- Closes a slit plastic collet on a 10 mm tether, so that a winch can pull a crawler home by it.
- Datum: the collet's wide end starts at 2 mm; positive is toward the winch.
- Collet: 14.8 mm in diameter at 2 mm, 11.8 mm at 17 mm. It must close by 0.6 mm on the tether.
- The clamp's body is 22 mm in diameter and has an M18 x 1 male thread from -6 to 2 mm, with a shoulder at -8 mm.
- 1,500 N on the tether draws the collet toward its narrow end.
- Dragged along the pipe floor in both directions, over open joints, in sewage.
- Tightened by hand tool in the field.
- 120 a year.

The collet narrows by 0.1 mm in radius per millimetre, so 0.6 mm on the diameter takes 3 mm of travel. I start the nut's mouth 3 mm short of the body's shoulder where cone and collet first touch. When it meets the shoulder, the grip is right.

The cone runs out open at the far end, so a hard pull can draw the collet further in and tighten it. If friction gave no help, 1,500 N on that slope would burst outward with 15 kN in all. That is about 50 MPa of hoop stress in this section, comfortable for stainless 304.

Outside it is 22 mm, flush with the body, and it tapers toward the winch, so that end rides over pipe joints on the way home. A hexagon would catch, so two shallow 2.5 mm holes take a pin spanner. It is turned in two holdings: thread and cone in the first, the taper in the second.

The part in CadQuery (millimetres):

```python
"""Clamp nut. Drawn as its cone first meets the collet. Its travel closes that by 0.6 on the tether, whose pull draws it on into the open cone."""

from math import radians, tan
import cadquery as cq

COLLET_Z, COLLET_R, CLAMP_THREAD, NUT_TRAVEL = (2, 17), (7.4, 5.9), (-6, 2), 3
CLAMP_Z, CLAMP_R, SPANNER_HOLES = (-18, 21), 11, (-13, 9)
CLAMP_NUT_THREAD = (CLAMP_THREAD[0] - 2 + NUT_TRAVEL, CLAMP_THREAD[1] + NUT_TRAVEL + 1)

(mouth, floor), tip = CLAMP_NUT_THREAD, CLAMP_Z[1]
cone = lambda z: (COLLET_R[0] + (COLLET_R[1] - COLLET_R[0]) * (z - COLLET_Z[0]) / (COLLET_Z[1] - COLLET_Z[0]), z)

# M18 x 1
nut = (
    cq.Workplane("XZ")
    .polyline([
        (9, mouth), (CLAMP_R, mouth), (CLAMP_R, 11), (7, tip),
        (cone(tip - 1)[0], tip), cone(tip - 1), cone(floor + 1.5),
        (8.46, floor + 1.5), (8.46, floor), (9, floor),
    ])
    .close()
    .revolve(360, (0, 0), (0, 1))
)

# Spanner holes, with drill points
d, depth = 2.5, 1.6
spanner_hole = (
    cq.Workplane("XY", origin=(0, 0, SPANNER_HOLES[1]))
    .polyline([
        (0, CLAMP_R + 1), (d / 2, CLAMP_R + 1), (d / 2, CLAMP_R - depth),
        (0, CLAMP_R - depth - d / 2 * tan(radians(20))),
    ])
    .close()
    .revolve(360, (0, 0), (0, 1))
)

result = nut.cut(spanner_hole).cut(spanner_hole.mirror("XZ"))
```
